Each crank of a mower's deck lift turns on a journal inside the frame. The journal's M10 thread comes out through a thin web, and this piece holds it there. At the front pivots it also carries a lever.

Distances run outward from the web's outer face:

- 0: the web. The M10 thread stands out 12.5 mm.
- 32 to 40 mm: a bronze bush with a 16 mm bore, loaded with up to 1,700 N across its axis.
- 49.5 to 52.5 mm: the frame's side plate, with a 16 mm hole in line. The piece is put in from outside.
- 64.5 mm: the edge of a moving rubber track.

The journal has a hexagon socket for tightening from within. It must draw tight against the web, not against the side plate. Wet, dirty surroundings; 2,400 pieces a year.

This is a nut and an axle in one. Turned from C45 bar, it has a 15.96 mm shank that slides through the plate and runs in the bush, and an M10 thread 16 mm deep in its tip, longer than the 12.5 mm that enter it.

The shank is 53 mm long. It therefore seats on the web while its head stays 0.5 mm off the side plate; a shorter one would clamp the plate and bend it inward.

The plate still supports the outer end. Between web and plate the lever bends the shank with about 18 Nm, or 45 MPa. The tapping hole ends 21 mm from the tip, well before the bush.

The head is round, 24 mm across and 4 thick, which leaves 7.5 mm to the track. The journal is the side that gets turned, but this piece must be held meanwhile. A plain round head would give no grip: it could spin with the journal, and the joint would then never draw tight. So the head has two flats, 19 mm across, for an open spanner, which has 12 mm of room between plate and track. Zinc plating keeps rust off the running surface.

The model, in build123d:

```python
"""Pivot pin. Passes the side plate, and is the nut of the crank's journal.

z points outward from the underside of the head; the web's outer face lies at z = -53.
"""

from math import atan2, cos, degrees, dist, radians, sin, tan
from build123d import *

T_DECK = 2.5
BODY_X = 305
LEDGE_X = 250
PIN_D, PIN_HEAD_D, PIN_HEAD_T, PIN_PLAY = 16, 24, 4, 0.04
PIN_TAP = 16
PIN_FLATS = 19  # across the head, for an open spanner


def polar(r, angle, about=(0, 0)):
    return about[0] + r * cos(radians(angle)), about[1] + r * sin(radians(angle))


def heading(a, b):
    return degrees(atan2(b[1] - a[1], b[0] - a[0]))


def turn_at(a, b, c):
    """Degrees by which the way a-b-c turns left at b."""
    return (heading(b, c) - heading(a, b) + 180) % 360 - 180


def closed(arcs):
    """A face from corners (point,) and arcs (start, middle, end), with straight lines between."""
    edges = []
    for here, after in zip(arcs, arcs[1:] + arcs[:1]):
        if len(here) == 3:
            edges.append(Edge.make_three_point_arc(*here))
        if dist(here[-1], after[0]) > 1e-6:
            edges.append(Edge.make_line(here[-1], after[0]))
    face = Face(Wire(edges))
    return face if face.normal_at().Z > 0 else -face


def outline(points):
    """A polygon; a third number rounds that corner."""
    arcs = []
    for a, b, c in zip(points[-1:] + points[:-1], points, points[1:] + points[:1]):
        if len(b) == 2:
            arcs.append((b,))
            continue
        turn, way = turn_at(a, b, c), heading(a, b)
        left = 90 if turn > 0 else -90
        start = polar(-b[2] * tan(radians(abs(turn) / 2)), way, b)
        centre = polar(b[2], way + left, start)
        arcs.append((start, polar(b[2], way - left + turn / 2, centre), polar(b[2], way - left + turn, centre)))
    return closed(arcs)


def turned(profile):
    """A piece turned about z from its half section (r, z)."""
    with BuildPart() as part:
        revolve(Plane.XZ * outline(profile), Axis.Z)
    return part.part


UP = (Align.CENTER, Align.CENTER, Align.MIN)
JOURNAL_R = (PIN_D - PIN_PLAY) / 2
PIVOT_PIN_L = BODY_X + 0.5 - LEDGE_X - T_DECK  # it seats on the web, with its head just clear of the side plate
PIN_HEAD = [(JOURNAL_R, 0), (PIN_HEAD_D / 2, 0), (PIN_HEAD_D / 2, PIN_HEAD_T - 0.8), (PIN_HEAD_D / 2 - 0.8, PIN_HEAD_T), (0, PIN_HEAD_T)]

with BuildPart() as pin:
    add(turned([(0, -PIVOT_PIN_L), (JOURNAL_R - 0.4, -PIVOT_PIN_L), (JOURNAL_R, 0.4 - PIVOT_PIN_L), *PIN_HEAD]))
    with Locations((0, 0, -PIVOT_PIN_L)):
        Cylinder(5, PIN_TAP, align=UP, mode=Mode.SUBTRACT)  # M10
        Cylinder(4.25, PIN_TAP + 5, align=UP, mode=Mode.SUBTRACT)
    with Locations(*[(s * (PIN_FLATS + PIN_HEAD_D) / 2, 0, 0) for s in (1, -1)]):
        Box(PIN_HEAD_D, PIN_HEAD_D, PIN_HEAD_T, align=UP, mode=Mode.SUBTRACT)  # flats, to hold it while the journal is turned

result = pin.part
```
